This piece closes the chassis opening behind a low-profile PCIe network card and holds the card in place. 20,000 a year.

Datum: x inward from the board's front edge, y up from the finger tips, z from the board's back face toward its parts.

- Chassis: PCIe CEM low profile. Plate 18.42 wide (z -1.55 to 16.87), outer face at x -1.9, 79.2 from the top flange's underside to the tip. Tongue 10.2 wide. Flange top at y 68.9, reaching to x -14 and offset 3.17 in +z, with a 4.42 screw slot at x -6.1.
- Board: 1.57 thick, with 3.2 holes at x 7.25, y 9.35 and 63.25.
- Two jacks pass through, centred at y 26.3 and 46.8, each 17.6 wide, z 0.97 to 12.97. Their spring fingers earth on the openings' edges.
- A cable may pull a jack outward with 50 N.
- Nothing may stand more than 2.67 behind the board.
- Must conduct to the chassis and resist rust.

The brief fixes the outline, so the work lies in stiffness and in the hold on the board. I choose 0.8 mm DC01 steel, stamped in a progressive die and nickel-plated for contact and against rust.

Two windows of 18.1 x 12.5 mm leave 0.25 mm round each jack and a web of only 2.4 mm between them. The plate is weak there, so its edge on the parts' side is folded inward as a rib, 3.1 mm deep with the sheet, running past both windows.

Two ears, 8 mm wide, fold behind the board under its holes. M3 screws come through from the front. The sheet alone holds 0.8 / 0.5 = 1.6 turns of thread, so each ear has a drawn collar that makes the thread 1.8 mm long. The collars end 1.8 mm behind the board, within the 2.67.

Reliefs 1.5 mm wide beside ears and rib let each fold end without tearing the plate. A 0.6 mm dimple in the flange presses on the chassis and earths the bracket.

The part in FreeCAD (millimetres):

```python
"""Bracket."""

import FreeCAD as App
import Part
from FreeCAD import Vector
from math import radians, sin, tan

BOARD_H = 68.9
BOARD_T = 1.57
SCREW_X = 7.25
SCREW_YS = (9.35, 63.25)
SHEET, SHEET_R = 0.8, 0.6  # stock strip for the standard's 0.86
PLATE_X, PLATE_Z, PLATE_W, PLATE_L = -1.9, -1.55, 18.42, 79.2
FLANGE_X, FLANGE_SHIFT, FLANGE_CHAMFER, SLOT_X, SLOT_W = -14, 3.17, 1.2, -6.1, 4.42
DIMPLE_X, DIMPLE_Z, DIMPLE_D, DIMPLE_H = -10.9, 4.5, 1.2, 0.6
TONGUE_W, TONGUE_Y, TONGUE_BEND_Y, TONGUE_ANGLE, TONGUE_R = 10.2, -3.3, -5.6, 5, 2
EAR_W, EAR_X, EAR_R, COLLAR_H, EAR_THREAD = 8, 12.4, 1.5, 1, 3
RIB_YS, RIB_X, RIB_R, RELIEF_W, RELIEF_L = (6.4, 63), 1.2, 1, 1.5, 0.8
WINDOW_GAP, WINDOW_R = 0.25, 0.4
PLATE_Z1, PLATE_MID, PLATE_TIP = PLATE_Z + PLATE_W, PLATE_Z + PLATE_W / 2, BOARD_H - SHEET - PLATE_L
RIB_Z = PLATE_Z1 - SHEET - SHEET_R
JACK_YS = (46.8, 26.3)
JACK_W = 17.6
JACK_H = 11.4
CHIN_H = 0.6
WINDOW_W, WINDOW_Z, WINDOW_H = JACK_W + 2 * WINDOW_GAP, BOARD_T - CHIN_H - WINDOW_GAP, JACK_H + CHIN_H + 2 * WINDOW_GAP

XY = App.Rotation()
XZ = App.Rotation(Vector(1, 0, 0), 90)
YZ = App.Rotation(Vector(1, 1, 1), 120)


def rounded(origin, plane, corners):
    """A face on the plane through origin, outlined by corners (x, y) or (x, y, radius)."""
    points = [Vector(*c[:2]) for c in corners]
    turns = []
    for i, (p, c) in enumerate(zip(points, corners)):
        r = c[2] if len(c) == 3 else 0
        before = (points[i - 1] - p).normalize()
        after = (points[(i + 1) % len(points)] - p).normalize()
        half = before.getAngle(after) / 2
        start, end = p + before * (r / tan(half)), p + after * (r / tan(half))
        middle = p + (before + after).normalize() * (r / sin(half) - r) if r else None
        turns.append((start, middle, end))
    edges = []
    for i, (start, middle, end) in enumerate(turns):
        edges.append(Part.makeLine(turns[i - 1][2], start))
        if middle is not None:
            edges.append(Part.Arc(start, middle, end).toShape())
    face = Part.Face(Part.Wire(edges))
    face.Placement = App.Placement(origin, plane)
    return face


def bent(origin, plane, points, t, r):
    """The section of a sheet of thickness t along its middle line, with inner bend radius r."""
    points = [Vector(*p) for p in points]
    ways = [(b - a).normalize() for a, b in zip(points, points[1:])]
    sides = []
    for s in (1, -1):
        side = []
        for p, u, v in zip(points, ways[:1] + ways, ways + ways[-1:]):
            c = p + Vector(-u.y - v.y, u.x + v.x) * (s * t / 2 / (1 + u.dot(v)))
            side.append((c.x, c.y, r if s * u.cross(v).z > 0 else r + t))
        sides.append([side[0][:2], *side[1:-1], side[-1][:2]])
    return rounded(origin, plane, sides[0] + sides[1][::-1])


def bracket_edges():
    """The plate's back and front edge in (y, z), from the tongue up, with the reliefs beside ears and rib."""
    shoulder = TONGUE_Y + (PLATE_W - TONGUE_W) / 2
    (a, b), (c, d) = [(y - EAR_W / 2, y + EAR_W / 2) for y in SCREW_YS]
    (e, f), back, front, r = RIB_YS, SHEET_R + RELIEF_L, RIB_Z - RELIEF_L, 0.7
    tongue = lambda s: [(PLATE_TIP, PLATE_MID + s * TONGUE_W / 2, TONGUE_R), (TONGUE_Y, PLATE_MID + s * TONGUE_W / 2, 1), (shoulder, PLATE_MID + s * PLATE_W / 2, 2)]
    below = lambda y, edge, z: [(y - RELIEF_W, edge, 1), (y - RELIEF_W, z, r), (y, z, r)]
    above = lambda y, edge, z: [(y, z, r), (y + RELIEF_W, z, r), (y + RELIEF_W, edge, 1)]
    return ([*tongue(-1), *below(a, PLATE_Z, back), (a, SHEET_R), (b, SHEET_R), *above(b, PLATE_Z, back), *below(c, PLATE_Z, back), (c, SHEET_R), (d, SHEET_R)],
            [*tongue(1), *below(e, PLATE_Z1, front), (e, RIB_Z), (f, RIB_Z), *above(f, PLATE_Z1, front)])


def round_tip(strip, tip_x, r):
    """Round the two upright edges at the strip's end at tip_x."""
    edges = []
    for edge in strip.Edges:
        a, b = edge.Vertexes[0].Point, edge.Vertexes[-1].Point
        if abs(a.x - tip_x) < 1e-5 and abs(b.x - tip_x) < 1e-5 and abs(a.y - b.y) < 1e-5:
            edges.append(edge)
    return strip.makeFillet(r, edges)


x, top, (back, front) = PLATE_X + SHEET / 2, BOARD_H - SHEET / 2, bracket_edges()
z0, z1, ear_top = PLATE_Z + FLANGE_SHIFT, PLATE_Z1 + FLANGE_SHIFT, SCREW_YS[1] + EAR_W / 2

# tongue, plate and top flange
kick = (TONGUE_BEND_Y - PLATE_TIP) * tan(radians(TONGUE_ANGLE))
bracket = bent(
    Vector(0, 0, PLATE_Z), XY,
    [(x - kick, PLATE_TIP), (x, TONGUE_BEND_Y), (x, top), (FLANGE_X, top)], SHEET, SHEET_R,
).extrude(Vector(0, 0, PLATE_W + FLANGE_SHIFT))
outline = rounded(
    Vector(FLANGE_X, 0, 0), YZ,
    [*back, (ear_top, z0), (BOARD_H, z0), (BOARD_H, z1), (ear_top, z1), (ear_top, PLATE_Z1), *front[::-1]],
).extrude(Vector(-FLANGE_X, 0, 0))
windows = [
    rounded(
        Vector(FLANGE_X, 0, 0), YZ,
        [
            (y - WINDOW_W / 2, WINDOW_Z, WINDOW_R),
            (y + WINDOW_W / 2, WINDOW_Z, WINDOW_R),
            (y + WINDOW_W / 2, WINDOW_Z + WINDOW_H, WINDOW_R),
            (y - WINDOW_W / 2, WINDOW_Z + WINDOW_H, WINDOW_R),
        ],
    ).extrude(Vector(-FLANGE_X, 0, 0))
    for y in JACK_YS
]
bracket = bracket.common(outline).cut(windows)

# the flange's slot for the chassis screw, and its corners
depth = BOARD_H - ear_top
flange_cuts = [
    Part.makeCylinder(SLOT_W / 2, depth, Vector(SLOT_X, ear_top, PLATE_Z1), Vector(0, 1, 0)),
    Part.makeBox(SLOT_W, depth, FLANGE_SHIFT, Vector(SLOT_X - SLOT_W / 2, ear_top, PLATE_Z1)),
    Part.makeBox(3, depth, FLANGE_SHIFT, Vector(PLATE_X - SHEET_R - 0.1, ear_top, PLATE_Z1)),
]
for z in (z0, z1):
    corner = rounded(
        Vector(0, BOARD_H, 0), XZ,
        [
            (FLANGE_X + FLANGE_CHAMFER, z),
            (FLANGE_X, z + FLANGE_CHAMFER),
            (FLANGE_X - FLANGE_CHAMFER, z),
            (FLANGE_X, z - FLANGE_CHAMFER),
        ],
    )
    flange_cuts.append(corner.extrude(Vector(0, -depth, 0)))
for tool in flange_cuts:
    bracket = bracket.cut(tool)

# dimple that grounds it on the chassis
bump, dent = [
    Part.makeCone(
        DIMPLE_D / 2 + DIMPLE_H, DIMPLE_D / 2, DIMPLE_H,
        Vector(DIMPLE_X, y, DIMPLE_Z), Vector(0, -1, 0),
    )
    for y in (BOARD_H - SHEET, BOARD_H)
]
bracket = bracket.fuse(bump).cut(dent)

# stiffening rib
rib = bent(
    Vector(0, RIB_YS[0], 0), XZ,
    [(x, RIB_Z - SHEET), (x, PLATE_Z1 - SHEET / 2), (RIB_X, PLATE_Z1 - SHEET / 2)], SHEET, SHEET_R,
).extrude(Vector(0, RIB_YS[1] - RIB_YS[0], 0))
bracket = bracket.fuse(round_tip(rib, RIB_X, RIB_R))

# ears behind the board
for y in SCREW_YS:
    ear = bent(
        Vector(0, y + EAR_W / 2, 0), XZ,
        [(x, 2 * SHEET_R), (x, -SHEET / 2), (EAR_X, -SHEET / 2)], SHEET, SHEET_R,
    ).extrude(Vector(0, -EAR_W, 0))
    bracket = bracket.fuse(round_tip(ear, EAR_X, EAR_R))

# tapped collars
for y in SCREW_YS:
    base = Vector(SCREW_X, y, -SHEET - COLLAR_H)
    bracket = bracket.fuse(Part.makeCylinder((EAR_THREAD + SHEET) / 2, COLLAR_H, base))
    bracket = bracket.cut(Part.makeCylinder(EAR_THREAD / 2, COLLAR_H + SHEET, base))

result = bracket.removeSplitter()
Part.show(result)
```
